- Outer body of a robotic mower, which floats to sense bumps. A frontal bump moves it back up to 14 mm. It isn't used for lifting. 20,000 a year, always outdoors.
- Datum: x forward from the drive axle, y from the middle, z from the lawn.
- Four rubber mounts, tops at (−84, ±70, 184) and (222, ±48, 169). Each has a 9.2 mm hole through a 3 mm lip, held from below by a screwed-on knob.
- Drive wheels: radius 90 about z 90, y 120 to 160.
- Console and stop bar stand through the roof, x −59 to 159, y ±56.
- Two 6 mm charging pins enter the nose at y ±20, z 138, up to 15 mm off sideways or 3 mm in height.
- A lower skirt screws on from below at (140, ±134) and (268, ±126).
- A magnet, 10 × 5 mm, hangs at (222, 0), lower face at z 144.
- Mower within 550 × 360 × 240 mm.

The shell needs a curved skin with posts inside and years in the sun, so it is moulded in ASA, 3 mm thick. The mould parts along the lower edge and the sides lean by 1.8°. Only the slot in the nose needs a slide.

Its openings follow from the bump. The roof opening ends about 14 mm ahead of the console, which stops the shell there. The wheel arches have a radius of 105 mm and are centred 1 mm ahead of the axle. That leaves 16 mm in front of the wheel, so it stays free after 14 mm of travel.

The nose slot is 2 × (20 + 15 + 3) = 76 mm wide and 12 mm high, which gives the pins 3 mm above and below.

Under the roof, four 9 mm posts pass through the mounts' lips, and crossed ribs bear on the rubber. Four bosses take the skirt's screws, and a tube holds the magnet. A notch in the tail leaves room for a hand to reach the chassis.

CAD program (FreeCAD, mm):

```python
"""Shell. x and y are the brief's; the lawn lies at z = 10, so heights here are 10 mm more than in the brief."""

import FreeCAD as App
import Part
from FreeCAD import Vector
from math import cos, radians, sin, tan

FINE = 0.6  # degrees: ribs, bores and guides
GROUND = 10  # the ground on which the mower stands
BOSS_D = 8
PILOT_D = 2.7
MAGNET_D, MAGNET_H, GLUE_GAP = 10, 5, 0.1
WHEEL_R = 90
AXLE_Z = GROUND + WHEEL_R
ROOF_Z = 166
TERRACE_Z = 151
MOUNTS = [(x, s * y, z) for x, y, z in ((-84, 70, ROOF_Z), (222, 48, TERRACE_Z)) for s in (-1, 1)]
MOUNT_H = 28
MOUNT_LIP = 3
MOUNT_NECK = 9.2
SENSOR_X = 222
TOWERS = [(x, s * y, z) for x, y, z in ((140, 134, 158), (268, 126, 130)) for s in (-1, 1)]
ARCH_X, ARCH_R, HEM_Z, NOTCH_Z, NOTCH_Y = 1, 105, 72, 81, (91, 80)
SEAM_Z, SEAM_TILT = 106, 0.047  # the seam's height over the axle, and its fall toward the nose
MOUTH_W, MOUTH_H = 76, 12  # slot for the charging pins
CHARGE_Z = 148

XY = App.Placement()
YZ = App.Placement(Vector(), App.Rotation(Vector(1, 1, 1), 120))  # x along y, normal +x


def lean(height, draft):
    return abs(height) * tan(radians(draft))


def oblong(x, y, length, width, r=0):
    return [(x + i * length / 2, y + j * width / 2, r) for i, j in ((-1, -1), (1, -1), (1, 1), (-1, 1))]


def corner_ways(corners):
    """Each corner with the directions in which the outline reaches and leaves it."""
    points = [Vector(*c[:2]) for c in corners]
    return [(p, (p - points[k - 1]).normalize(), (points[(k + 1) % len(points)] - p).normalize()) for k, p in enumerate(points)]


def grown(corners, grow):
    """An outline of corners (u, v, radius), anticlockwise and moved outward all round."""
    if sum(a[0] * b[1] - b[0] * a[1] for a, b in zip(corners, [*corners[1:], corners[0]])) < 0:
        corners = corners[::-1]
    out = []
    for corner, (p, a, b) in zip(corners, corner_ways(corners)):
        p = p + Vector(a.y + b.y, -a.x - b.x) * (grow / (1 + a.dot(b)))
        out.append((p.x, p.y, max(corner[2] + (grow if a.cross(b).z > 0 else -grow), 0.4) if any(corner[2:]) else 0))
    return out


def sketch(corners, at=0, grow=0, plane=XY):
    """The face inside an outline with rounded corners, on a plane's offset."""
    corners, turns = grown(corners, grow), []
    for (_, _, r), (p, a, b) in zip(corners, corner_ways(corners)):
        half = a.getAngle(b) / 2
        turn = (p - a * (r * tan(half)), p + (b - a).normalize() * (r * (1 / cos(half) - 1)), p + b * (r * tan(half))) if r else (p,)
        turns.append([plane.multVec(Vector(q.x, q.y, at)) for q in turn])
    edges = []
    for turn, after in zip(turns, [*turns[1:], turns[0]]):
        if len(turn) > 1:
            edges.append(Part.Arc(*turn).toShape())
        edges.append(Part.makeLine(turn[-1], after[0]))
    return Part.Face(Part.Wire(edges))


def drafted(corners, start, end, draft=FINE, grow=0, plane=XY):
    """Extrudes an outline from start to end; it narrows by the draft."""
    ends = [sketch(corners, start, grow, plane), sketch(corners, end, grow - lean(end - start, draft), plane)]
    return Part.makeLoft([face.OuterWire for face in ends], True, True)


def pin(x, y, root, tip, d, draft=FINE):
    """Round boss or cored hole, d across at the tip and wider at the root."""
    high = abs(tip - root)
    return Part.makeCone(d / 2 + lean(high, draft), d / 2, high, Vector(x, y, root), Vector(0, 0, 1 if tip > root else -1))


def pilot(x, y, mouth, floor, d=PILOT_D):
    """Pilot hole for thread-forming screws, with a lead-in."""
    bore = pin(x, y, mouth, floor, d + 0.1 - 2 * lean(mouth - floor, FINE))
    lead = pin(x, y, mouth, mouth + (0.6 if floor > mouth else -0.6), d - 0.1, 45)
    return [bore, lead]


def ribs(lines, root, tip, t):
    """Straight ribs, t thick at the root."""
    made = []
    for a, b in lines:
        side = Vector(a[1] - b[1], b[0] - a[0]).normalize() * (t / 2)
        corners = [(p[0] + side.x * s, p[1] + side.y * s) for p, s in ((a, 1), (a, -1), (b, -1), (b, 1))]
        made.append(drafted(corners, root, tip))
    return made


def height_at(solid, x, y):
    inside = solid.common(Part.makeLine(Vector(x, y, 0), Vector(x, y, 400)))
    return max(v.Z for v in inside.Vertexes)


def bspline(poles, degree):
    """The edge that the poles steer, with even knots and clamped ends."""
    spans = len(poles) - degree
    curve = Part.BSplineCurve()
    curve.buildFromPolesMultsKnots(poles, [degree + 1, *[1] * (spans - 1), degree + 1], [float(k) for k in range(spans + 1)], False, degree)
    return curve.toShape()


SHELL_WALL, SHELL_DRAFT, SHELL_FOOT = 3, 1.8, 60
OUTLINE = [(-149, 0), (-149, 45), (-148, 80), (-148, 88), (-146, 116), (-145, 124), (-139, 147), (-113, 155), (-75, 159), (-30, 162), (15, 162), (60, 162), (92, 162),
           (105, 161), (113, 160), (126, 160), (166, 160), (174, 160), (186, 160), (230, 159), (270, 158), (309, 156), (317, 120), (325, 76), (333, 52), (337, 0)]
BUMPER = [(133, 146, 5), (133, 146, 5), (133, 146, 5), (133, 146, 5), (105, 113, 5), (104, 110, 5), (104, 109, 4), (105, 109, 2), (110, 120, 0), (120, 140, 0), (120, 140, 0), (120, 140, 0), (120, 140, 0),
          (120, 140, 0), (128, 146, 5), (136, 150, 8), (124, 138, 8), (116, 132, 8), (152, 162, 3), (143, 152, 2), (131, 139, 2), (118, 126, 2), (116, 124, 2), (116, 126, 1), (116, 130, 0), (116, 130, 0)]  # edge height, root height, step
SHOULDER = [(-140, 0, 155), (-140, 45, 155), (-139, 80, 155), (-139, 88, 155), (-136, 114, 148), (-134, 122, 149), (-128, 141, 156), (-103, 149, 176), (-66, 154, 202), (-25, 156, 215), (18, 156, 216), (60, 156, 208), (88, 155, 200),
            (103, 154, 196), (113, 146, 189), (126, 144, 185), (164, 146, 176), (173, 147, 174), (186, 150, 173), (227, 152, 164), (264, 151, 152), (299, 147, 138), (308, 116, 136), (318, 76, 138), (329, 52, 143), (333, 0, 144)]
CROWN = [(-139, 0, 162), (-139, 45, 162), (-138, 80, 162), (-138, 88, 165), (-133, 108, 178), (-130, 114, 182), (-119, 128, 191), (-95, 138, 204), (-62, 144, 217), (-23, 148, 222), (20, 148, 222), (62, 146, 214), (92, 143, 204),
         (109, 140, 198), (120, 136, 191), (132, 135, 188), (167, 137, 181), (176, 138, 180), (188, 140, 178), (226, 143, 169), (262, 143, 158), (294, 139, 144), (305, 110, 143), (315, 74, 145), (328, 52, 149), (332, 0, 151)]
RIDGE = [(-138, 0, 169), (-138, 45, 169), (-137, 80, 169), (-136, 88, 172), (-127, 103, 197), (-123, 108, 202), (-108, 117, 213), (-86, 124, 220), (-58, 130, 223), (-20, 133, 224), (22, 135, 223), (66, 134, 217), (100, 124, 206),
         (130, 108, 196), (141, 107, 190), (152, 108, 188), (178, 108, 184), (186, 108, 183), (198, 107, 181), (236, 104, 171), (268, 101, 161), (290, 97, 153), (303, 88, 148), (313, 69, 150), (327, 51, 155), (331, 0, 157)]
VALLEY = [(-124, 0, 199), (-123, 42, 199), (-120, 70, 197), (-119, 78, 195), (-114, 89, 193), (-110, 92, 194), (-96, 97, 197), (-74, 101, 200), (-46, 103, 201), (-12, 104, 201), (26, 104, 200), (66, 103, 198), (100, 102, 195),
          (127, 101, 192), (139, 99, 190), (149, 98, 188), (178, 93, 185), (186, 92, 184), (199, 90, 182), (238, 83, 173), (269, 77, 164), (292, 75, 158), (306, 70, 153), (316, 60, 156), (326, 48, 161), (330, 0, 163)]
DECK = [(-93, 0, 211), (-91, 38, 211), (-84, 62, 211), (-81, 68, 211), (-74, 77, 211), (-70, 81, 211), (-60, 87, 211), (-46, 90, 210), (-26, 91, 209), (0, 92, 208), (30, 91, 207), (65, 90, 205), (97, 88, 202),
        (120, 87, 201), (131, 86, 200), (142, 85, 199), (175, 80, 195), (183, 79, 194), (197, 77, 192), (238, 70, 184), (270, 64, 177), (294, 59, 171), (306, 55, 165), (312, 49, 162), (317, 38, 161), (319, 0, 162)]
BONNET = [(-86, 0, 211), (-84, 37, 211), (-78, 58, 211), (-75, 64, 211), (-68, 73, 211), (-65, 76, 211), (-56, 81, 211), (-44, 84, 211), (-25, 85, 210), (0, 85, 209), (30, 84, 207), (63, 82, 205), (93, 80, 203),
          (112, 78, 202), (122, 77, 202), (132, 76, 201), (158, 72, 199), (165, 71, 198), (176, 69, 197), (205, 63, 193), (230, 56, 190), (250, 48, 187), (262, 40, 185), (268, 30, 184), (272, 18, 184), (274, 0, 184)]
OPENING = [(-80, 0, 211), (-78, 35, 211), (-73, 54, 211), (-70, 60, 211), (-63, 69, 211), (-60, 71, 211), (-52, 76, 211), (-42, 78, 211), (-24, 78, 210), (0, 78, 209), (30, 77, 208), (62, 75, 206), (90, 72, 204),
           (104, 71, 203), (113, 70, 203), (122, 69, 202), (138, 66, 201), (144, 65, 201), (151, 63, 201), (162, 58, 200), (171, 51, 200), (177, 43, 200), (181, 34, 200), (184, 24, 200), (185, 13, 200), (186, 0, 200)]
LIP_W, LIP_Z, LIP_TILT = 9, 197, 0.045  # the opening's sloping lip ends on a plane that falls toward the nose
BLENDS = [(1, 1, 1), (1, 1, 2), (9, 3, 1), (9, 9, 1), (1, 1, 20), (20, 6, 1), (1, 1, 1), (30, 30, 30), (1, 1, 1)]  # of each line from the bumper up: at the tail, over the wheel, ahead of it
PANEL_X = (-100, 5, 98, 195, 280)  # where one panel of the surface meets the next


def inset(line, k, by):
    """Point k of a half outline, moved inward."""
    here = Vector(*line[k][:2])
    before = line[k - 1][:2] if k else (line[1][0], -line[1][1])
    after = line[k + 1][:2] if k + 1 < len(line) else (line[k - 1][0], -line[k - 1][1])
    way = (here - Vector(*before)).normalize() + (Vector(*after) - here).normalize()
    return here + Vector(way.y, -way.x).normalize() * by


def faired(line, steps=4):
    """Points along the smooth curve that a half line's points steer; it crosses the centre plane square."""
    flip = lambda p: Vector(p.x, -p.y, p.z)
    p = [flip(line[1]), *line, flip(line[-2]), flip(line[-3])]
    weights = lambda t: ((1 - t) ** 3, 3 * t ** 3 - 6 * t * t + 4, -3 * t ** 3 + 3 * t * t + 3 * t + 1, t ** 3)
    return [sum((q * (w / 6) for q, w in zip(p[k // steps:], weights(k % steps / steps))), Vector()) for k in range((len(line) - 1) * steps + 1)]


def side_point(k, z, step=0):
    return inset(OUTLINE, k, (z - SHELL_FOOT) * tan(radians(SHELL_DRAFT)) + step) + Vector(0, 0, z)


def lip_point(k, by, drop=0):
    p = inset(OPENING, k, by)
    return p + Vector(0, 0, LIP_Z - LIP_TILT * p.x - drop)


def shell_ribs(wall):
    """The poles of each rib, on the outside or one wall under it."""
    cols = range(len(OUTLINE))
    lines = [[side_point(k, SHELL_FOOT) for k in cols], [side_point(k, BUMPER[k][0]) for k in cols], [side_point(k, *BUMPER[k][1:]) for k in cols],
             *([Vector(*p) for p in line] for line in (SHOULDER, CROWN, RIDGE, VALLEY, DECK, BONNET, OPENING)), [lip_point(k, LIP_W) for k in cols]]
    lines = [faired(line) for line in lines]
    blends = [faired([Vector(b[(k > 3) + (k > 13)], 0, 0) for k in cols]) for b in BLENDS]
    last, ribs = len(lines[0]) - 1, []
    for i in range(last + 1):
        rib = [line[i] for line in lines]
        if wall:
            along = [line[i + 1] - line[i - 1] if 0 < i < last else Vector(0, -1 if i else 1, 0) for line in lines]
            moved = []
            for k, p in enumerate(rib):
                a, b = [(rib[j + 1] - rib[j]).cross(along[k]).normalize() for j in (max(k - 1, 0), min(k, len(rib) - 2))]
                moved.append(p - (a + b) * (wall / (1 + a.dot(b))))
            rib = [Vector(moved[0].x, moved[0].y, SHELL_FOOT - wall), *moved[1:-1], Vector(moved[-1].x, moved[-1].y, LIP_Z - LIP_TILT * moved[-1].x - wall)]
        poles = [rib[0]]
        for before, p, after, blend in zip(rib, rib[1:], rib[2:], blends):
            poles += [p + (q - p) * min(blend[i].x / (q - p).Length, 0.25) for q in (before, after)]
        ribs.append(poles + [rib[-1]])
    return ribs


def skin(wall=0):
    """The shell as a solid body, or the room inside it."""
    wires = [Part.Wire([bspline(rib, 2)]) for rib in shell_ribs(wall)]
    left = Part.makeLoft(wires, False, False, False, 8).Faces[0]
    right = left.mirror(Vector(), Vector(0, 1, 0)).Faces[0]
    rims = [sorted((e for e in half.Edges if abs(e.CenterOfMass.y) > 1), key=lambda e: e.CenterOfMass.z) for half in (left, right)]
    planes = [Part.makeLine(Vector(x, -200, 0), Vector(x, -200, 300)).extrude(Vector(0, 400, 0)) for x in PANEL_X]
    panels = []
    for half in (left, right):
        _, pieces = half.generalFuse(planes)
        panels += pieces[0]
    body = Part.Compound([*panels, *(Part.Face(Part.Wire(list(pair))) for pair in zip(*rims))])
    body.sewShape()
    solid = Part.Solid(body.Shells[0])
    if not solid.isValid():
        solid.fix(1e-7, 1e-7, 1e-7)
    if solid.Volume < 0:
        solid.reverse()
    return solid


def seam(x):
    return SEAM_Z - SEAM_TILT * x


def closed_curve(line):
    """The closed curve that a half line's points steer."""
    ends = [(line[0] * 2 + line[1]) * (1 / 3), (line[-1] * 2 + line[-2]) * (1 / 3)]
    poles = [Vector(ends[0].x, 0, ends[0].z), ends[0], *line[1:-1], ends[1], Vector(ends[1].x, 0, ends[1].z)]
    left = bspline(poles, 3)
    return Part.Wire([left, left.mirror(Vector(), Vector(0, 1, 0)).Edges[0]])


def under_shell():
    """All that lies below the shell's edge: hem, tail notch, wheel arches and seam."""
    side = [(-200, 20), (-200, HEM_Z), (-116, HEM_Z), (-100, HEM_Z + 4), (60, HEM_Z + 4), (90, seam(90)), (400, seam(400)), (400, 20), (-200, 20)]
    hem = Part.Face(Part.makePolygon([Vector(x, -200, z) for x, z in side])).extrude(Vector(0, 400, 0))
    notch = sketch([(-NOTCH_Y[0] - 6, HEM_Z - 5), (NOTCH_Y[0] + 6, HEM_Z - 5), (NOTCH_Y[1], NOTCH_Z, 6), (-NOTCH_Y[1], NOTCH_Z, 6)], -200, plane=YZ).extrude(Vector(80, 0, 0))
    c, s = cos(radians(2)), sin(radians(2))
    u, z = ARCH_R * c, AXLE_Z + ARCH_R * s
    foot_u, foot_z = u + 45 * s, z - 45 * c
    front, back = Vector(ARCH_X + u, 0, z), Vector(ARCH_X - u, 0, z)
    bow = Part.Arc(front, Vector(ARCH_X, 0, AXLE_Z + ARCH_R), back).toShape()
    legs = Part.makePolygon([back, Vector(ARCH_X - foot_u, 0, foot_z), Vector(ARCH_X + foot_u, 0, foot_z), front])
    arch = Part.Face(Part.Wire([bow, *legs.Edges]))
    arches = [arch.translated(Vector(0, y, 0)).extrude(Vector(0, 68, 0)) for y in (-200, 132)]
    return hem.multiFuse([notch, *arches]).removeSplitter()


def shell_window():
    return Part.makeLoft([closed_curve([lip_point(k, LIP_W + by, drop) for k in range(len(OPENING))]) for by, drop in ((4.2, SHELL_WALL + 2), (3.4, -2))], True)


def shell_mouth():
    return drafted(oblong(0, CHARGE_Z, MOUTH_W, MOUTH_H, 4), 400, 318, FINE, 0.7, plane=YZ)


def shell_bosses(room):
    """What hangs under the shell's roof: mount posts, skirt bosses and the sensor's magnet tube."""
    bosses = []
    for x, y, z in MOUNTS:
        roof, top = height_at(room, x, y), z + MOUNT_H
        post = pin(x, y, roof + 4, top - MOUNT_LIP, MOUNT_NECK - 0.2)
        post = post.multiFuse(ribs([((x - 8, y), (x + 8, y)), ((x, y - 8), (x, y + 8))], roof + 5, top, 1.8)).removeSplitter()
        for hole in pilot(x, y, top - MOUNT_LIP, roof - 0.3):
            post = post.cut(hole)
        bosses += post.Solids
    for x, y, z in TOWERS:
        roof = height_at(room, x, y)
        boss = pin(x, y, roof + 5, z, BOSS_D)
        for hole in pilot(x, y, z, roof - 0.5):
            boss = boss.cut(hole)
        bosses += boss.Solids
    roof = height_at(room, SENSOR_X, 0)
    tube = pin(SENSOR_X, 0, roof + 4, TERRACE_Z + 3, MAGNET_D + 3.4)
    tube = tube.cut(pin(SENSOR_X, 0, TERRACE_Z + 3, roof - 0.8, MAGNET_D - 2))
    tube = tube.cut(pin(SENSOR_X, 0, TERRACE_Z + 3, TERRACE_Z + 3 + MAGNET_H, MAGNET_D + GLUE_GAP))
    bosses += tube.Solids
    return Part.Compound(bosses).common(skin(SHELL_WALL / 2))


room = skin(SHELL_WALL)
bosses = shell_bosses(room)
shell = skin()  # the panels stay apart
for cut in (room, under_shell(), shell_window(), shell_mouth()):
    shell = shell.cut(cut)

result = shell.multiFuse(bosses.Solids)
Part.show(result)
```
